Each drive wheel of our 50 kg indoor robot moves up and down on two fixed vertical rods. Design the block that joins the wheel's axle to the rods.

Heights are from the axle's centre.
- Rods: 12 mm, 80 apart fore and aft, the axle midway. Ball bushings 21 x 57 run on them, from +6 to +63. A collar on each rod stops its bushing after 5 mm of rise.
- Axle: 16 mm, with level flats 14 apart. An 8 mm steel cap, 48 long, presses on the lower flat with two M6 screws 30 apart.
- Springs: one round each rod, 27 outside, 22.6 inside, pressing down at +34.
- Chassis: top at -13, with a 52 mm long opening under the axle. The block lands on it after 17 mm of droop.
- A cable guide sits on top, on two M6 screws 30 apart.
- The wheel's brake begins 17 mm outward of the rods' plane.

The tyre runs 59 mm outward of that plane. It can carry the whole 490 N; the motor twists the axle with 12 N m. We need 2,000 a year.

The block must hold two bushings parallel and keep a twisting axle still. I mill it from sawn 6061-T6 in two set-ups: outline and both bushing seats from above, axle seat from below. One set-up for both seats keeps the seats parallel. They are 0.05 wider than the bushings, so retaining compound holds the bushings, and it cures with the rods in a jig to set them parallel too.

- The body is 32 x 112 x 30. That leaves 5.5 mm of wall round each 21.05 mm seat, at the sides and at the ends.
- The seats are 28 deep over a 2 mm floor. The bushings stand 29 out of the top, inside the springs, which rest on the block.
- A 48 mm long saddle reaches 10 lower and dips into the chassis opening as the wheel droops. Its 16.1 mm slot ends on the axle's upper flat.
- The saddle stops 1 mm short of the cap, so the screws clamp the axle and not the block. On flats 7.7 wide, 12 N m makes about 1.5 kN at their edges.
- The M6 threads are 20 deep from below and 10 from above.

The block is anodised with the seats masked.

The model, in build123d:

```python
"""Wheel slide. Z = 0 is the body's underside, 4 above the axle's centre; X runs along the axle. Constants ending in _Z are heights above the ground."""

import math
from build123d import *

WHEEL_D = 170
AXLE_Z = WHEEL_D / 2
DROOP = 17
WALL = 3  # floor of the shell under the chassis
FLOOR_Z = 30
LONG = 35
CHASSIS_Z = FLOOR_Z + WALL + LONG
CHASSIS_T = 4
BED_Z = CHASSIS_Z + CHASSIS_T
SLIDE_W = 32
SLIDE_L = 112
SLIDE_H = 30
SLIDE_R = 8
SLIDE_Z = BED_Z + DROOP
SADDLE_L, SADDLE_H = 48, 10  # under the slide, round the axle
ROD_PITCH = 80
ROD_D = 12
BUSH_FLOOR = 2
BUSH_SEAT = 21.05
AXLE_D = 16
AXLE_FLATS = 14
CAP_SCREW_PITCH = 30


def outline(corners):
    """A face inside corners (u, v) or (u, v, radius)."""
    ends, arcs = [], []
    for k, corner in enumerate(corners):
        here, radius = Vector(corner[:2]), corner[2] if len(corner) > 2 else 0
        a, b = ((Vector(corners[j % len(corners)][:2]) - here).normalized() for j in (k - 1, k + 1))
        half = math.radians(a.get_angle(b)) / 2
        ends.append((here + a * radius / math.tan(half), here + b * radius / math.tan(half)))
        if radius:
            arcs.append(Edge.make_three_point_arc(ends[-1][0], here + (a + b).normalized() * radius * (1 / math.sin(half) - 1), ends[-1][1]))
    lines = [Edge.make_line(p[1], q[0]) for p, q in zip(ends, ends[1:] + ends[:1]) if (p[1] - q[0]).length > 1e-6]
    return Face(Wire(lines + arcs))


def panel(w, h, r=0, u=0, v=0):
    return outline([(u + a * w / 2, v + b * h / 2, r) for a, b in ((-1, -1), (1, -1), (1, 1), (-1, 1))])


def prism(face, start, end, plane=Plane.XY):
    """A face on a plane, drawn out from start to end along the plane's normal."""
    return Solid.extrude(plane.offset(start).location * face, plane.z_dir * (end - start))


def cone(d0, start, d1, end, u=0, v=0, plane=Plane.XY):
    low, high = sorted(((start, d0), (end, d1)))
    base = Plane(plane.from_local_coords((u, v, low[0])), plane.x_dir, plane.z_dir)
    return Solid.make_cylinder(d0 / 2, high[0] - low[0], base) if d0 == d1 else Solid.make_cone(low[1] / 2, high[1] / 2, high[0] - low[0], base)


def rod(d, start, end, u=0, v=0, plane=Plane.XY):
    return cone(d, start, d, end, u, v, plane)


def holes(d, spots, start, end, plane=Plane.XY):
    return [rod(d, start, end, u, v, plane) for u, v in spots]


SIDES = (-1, 1)  # toward the robot's front and back
AXLE_SEAT, AXLE_SEAT_W, AXLE_TAP = AXLE_Z + AXLE_FLATS / 2 - SLIDE_Z, AXLE_D + 0.1, 10


def cap_screws():
    return [(0, s * CAP_SCREW_PITCH / 2) for s in SIDES]


with BuildPart() as part:
    Box(SLIDE_W, SLIDE_L, SLIDE_H, align=(Align.CENTER, Align.CENTER, Align.MIN))
    fillet(part.edges().filter_by(Axis.Z), SLIDE_R)
    Box(SLIDE_W, SADDLE_L, SADDLE_H, align=(Align.CENTER, Align.CENTER, Align.MAX))
    add(prism(panel(SLIDE_W + 2, AXLE_SEAT_W), -SADDLE_H, AXLE_SEAT), mode=Mode.SUBTRACT)
    with Locations(*[(0, s * ROD_PITCH / 2, SLIDE_H) for s in SIDES]):
        CounterSinkHole(BUSH_SEAT / 2, BUSH_SEAT / 2 + 0.3, SLIDE_H - BUSH_FLOOR, counter_sink_angle=90)
        Hole(ROD_D / 2 + 1)
    add(holes(6, cap_screws(), -SADDLE_H, AXLE_TAP) + holes(6, cap_screws(), SLIDE_H - AXLE_TAP, SLIDE_H) + holes(5, cap_screws(), 0, SLIDE_H), mode=Mode.SUBTRACT)

result = part.part
```
